This cap closes the positive terminal of a solar toy and shows a child which lead goes there. The terminal is a round bar, 8 mm thick, with a 4.4 mm bore from its end face; 8.6 mm down the bore lies a solder tag. A contact spring stands on the tag: 3.8 mm outside, 0.4 mm wire, 7.4 mm long when free. The cap has to keep it squeezed to 5.6 mm, where it pushes back with 2.4 N, and keep it centred. It is pressed in once and stays. Required: 200,000 a year.

The spring sets the length. With 8.6 mm of bore and 5.6 mm of spring, the stem reaches in 3.0 mm. It is a hexagon with three corners 0.2 mm over the bore's size. They crush on the way in and hold against the spring's 2.4 N.

Beyond the stem a pin, 3.06 mm thick and 1.8 mm long, enters the spring. The spring's inside is 3.0 mm, so it stays on the pin: it is centred, and cap and spring go in as one.

The head is 8.6 mm across and 3.2 mm thick and shuts against the bar's end. Two crossed bars, 0.5 mm high, form the plus sign. Moulded in, the mark needs no printing and can't rub off. The cap is injection moulded in ABS and parted at the back of the head, with the gate on the rim.

CAD program (CadQuery, mm):

```python
"""Plus cap."""

import math
import cadquery as cq

CRUSH = 0.2  # interference of a push fit, on the diameter; it lies on narrow ribs, so a thumb overcomes it
TIGHT = 0.06  # interference of a plain seat whose piece has a shoulder at each end
SLIP = 0.1  # play of what slides on and then stands still in its seat
LEAD = 0.3  # lead-in chamfer
DEEP_DRAFT = 0.6  # on ribs, posts and bores
SPRING_BORE = 4.4
CAP_D, CAP_T, CAP_STEM = 8.6, 3.2, 3.0
SPRING_D = 3.8
SPRING_WIRE = 0.4


def turned(profile):
    """A body of revolution about Z from its (radius, z) corners."""
    return cq.Workplane("XZ").polyline(profile).close().revolve(360, (0, 0, 0), (0, 1, 0))


def pin(d, z0, z1, lead=LEAD):
    """A round pin from its root at z0 to its chamfered tip at z1."""
    return turned([(0, z0), (d / 2, z0), (d / 2, z1 - math.copysign(lead, z1 - z0)), (d / 2 - lead, z1), (0, z1)])


def post(d, z0, z1):
    """A drafted round boss, d across at its root z0."""
    return turned([(0, z0), (d / 2, z0), (d / 2 - abs(z1 - z0) * math.tan(math.radians(DEEP_DRAFT)), z1), (0, z1)])


def hex_bar(af, profile):
    """A hexagon along Z, corners on X, trimmed to a turned profile."""
    heights = [z for _, z in profile]
    return (
        cq.Workplane("XY")
        .workplane(offset=min(heights))
        .polygon(6, af / math.cos(math.radians(30)))
        .extrude(max(heights) - min(heights))
        .intersect(turned(profile))
    )


def hex_end(af, d, z0, z1):
    """A hexagonal shaft end with rounded corners, from its root z0 to its chamfered tip z1."""
    return hex_bar(af, [(0, z0), (d / 2, z0), (d / 2, z1 - math.copysign(0.4, z1 - z0)), (af / 2 - 0.2, z1), (0, z1)])


def ribbed(d, z0, z1):
    """A shank for a round hole d: a hexagon with three corners that stand proud and crush, and three that are cut back."""
    cutters = (
        cq.Workplane("XY")
        .workplane(offset=min(z0, z1))
        .polarArray(d - SLIP / 2, 60, 360, 3)
        .rect(d, d)
        .extrude(abs(z1 - z0))
    )
    return hex_end(0.87 * (d + CRUSH), d + CRUSH, z0, z1).cut(cutters)


bars = 2

cap = post(CAP_D, 0, CAP_T).faces(">Z").edges().fillet(0.7)
for k in range(bars):
    bar = cq.Workplane("XY").workplane(offset=CAP_T).rect(CAP_D - 2.0, 1.1).extrude(0.5)
    cap = cap.union(bar.rotate((0, 0, 0), (0, 0, 1), 90 * k))
cap = cap.union(ribbed(SPRING_BORE, 0, -CAP_STEM))
cap = cap.union(
    pin(SPRING_D - 2 * SPRING_WIRE + TIGHT, -CAP_STEM, -CAP_STEM - 1.8)  # the spring's closed end is pushed on here
)

result = cap
```
